A 16 kg refrigerator door turns through 135 degrees on a lower pin, which also anchors the spring that shuts it. Heights are from the top of a box rail, 40 mm high with 3 mm walls, that holds the pin in a hexagonal hole 13.2 mm across flats above and an 8.2 mm round hole below: the door's flanged bearing, 10 mm in bore and 7 mm long, must rest at 10 mm, and a 3.5 mm spring wire crosses the axis at 22.75 mm, inside a coil of 13 mm bore. The spring pulls with up to 2.9 N m and is wound half a turn with a spanner before the door is lowered into the rail, while a person leaning on the open door loads the bearing with 1,700 N at 13 mm, square to a flat of the hexagonal hole; 1,000 doors are fitted each year.

The pin must carry the door and also refuse to turn, so it starts as hexagon bar, 13 mm across flats. The hexagon gives the spanner its grip, then locks in the rail. Half a turn is three flats, so the wound pin drops straight in.

The hexagon stands on the rail's lower wall, where a 13 mm stub, threaded M8, takes a lock nut. It ends 10 mm above the rail in a shoulder that bears the door: 157 N on 68 mm² is 2.3 MPa.

Above it is a 9.9 mm journal, 20 mm long, with 0.1 mm of play in the bearing. A slot 4.5 mm wide and 9 mm deep in its end takes the spring's wire. It starts 4 mm above the bearing, which therefore runs on an unbroken surface.

The lean bends the hexagon at the rail's upper wall: 1,700 x 14.5 / 264 = 93 MPa. C45 leaves margin for a door thrown open. The pin is turned at both ends, slotted and zinc-plated.

The part in OpenSCAD (millimetres):

```openscad
// Pivot pin.

$fn = 96;

Z_BASE = 92;
RAIL_H = 40;
RAIL_T = 3;
GRILLE_TOP = 102;
PIN_D = 8;
PIN_L = 20;
COLLAR_AF = 13;
STUB_L = 13;
PIVOT_D = 9.9;
SHANK_L = RAIL_H - RAIL_T;
SHOULDER_H = GRILLE_TOP - Z_BASE;
FORK_W = 4.5;
FORK_L = 9;
eps = 0.01;

module hexagon(flats, z) {
    translate([0, 0, z[0]])
        linear_extrude(z[1] - z[0])
            circle(d = flats / cos(30), $fn = 6);
}

// Points (radius, z) revolved about z.
module turned(profile) {
    rotate_extrude()
        polygon(profile);
}

// Stands on the rail's lower wall, where an M8 nut draws its hexagon down.
module make_post(height) {
    stub = PIN_D / 2;
    end = -SHANK_L - STUB_L;
    turned([
        [0, end], [stub - 0.8, end], [stub, end + 0.8],
        [stub, -SHANK_L + eps], [0, -SHANK_L + eps]
    ]);
    hexagon(COLLAR_AF, [-SHANK_L, height]);
}

// A journal whose slotted end takes a tang of the closer spring.
module fork(length) {
    r = PIVOT_D / 2;
    difference() {
        turned([
            [0, -eps], [r, -eps], [r, length - 0.5],
            [r - 0.5, length], [0, length]
        ]);
        translate([-r - eps, -FORK_W / 2, length - FORK_L])
            cube([PIVOT_D + 2 * eps, FORK_W, FORK_L + eps]);
    }
}

union() {
    make_post(SHOULDER_H);
    translate([0, 0, SHOULDER_H])
        fork(PIN_L);
}
```
